Background: a clamped plastic band carries a float's mooring cord round a smooth plastic bottle. This part goes between the two and stops the band from sliding.

- Bottle: 90 mm outside, smooth copolyester.
- Band: 20 mm wide, bore 91.6 mm as printed, with one slit of 4 mm that narrows as the clamp is drawn.
- Band tension: about 130 N after creep.
- The cord pulls the band 100 N lengthwise, with everything wet.
- It must not mark or craze the bottle, or stop the slit from closing.
- Sea water and sun; fitted dry, by hand.
- 40 a year.

The gap between bottle and band is 0.8 mm. A 1 mm sheet fills it with a fifth of squeeze, enough to follow small errors in either surface. EPDM stands sun and salt water.

Grip decides whether plain rubber will do. A band at 130 N presses with 2π × 130 = 817 N in all; at a wet friction of 0.3 that holds 245 N, against the 100 N asked for. No ribs or glue are needed.

The part is a strip 20 mm wide, as wide as the band but set 3 mm toward the bottle's middle, laser-cut flat and curled round the bottle. It covers 356°. The 4° left open is about 3 mm, placed at the band's slit, so the ends don't butt and hold the clamp open.

The model, in CadQuery:

```python
"""Liner."""

import cadquery as cq

BODY_R = 45
COLLAR_W = 20
LINER_T = 1
LINER_GAP = 4

result = (
    cq.Workplane("XZ")
    .moveTo(BODY_R, 0)
    .rect(LINER_T, COLLAR_W, centered=False)
    .revolve(360 - LINER_GAP, (0, 0, 0), (0, 1, 0))
    .rotate((0, 0, 0), (0, 0, 1), LINER_GAP / 2)
)
```
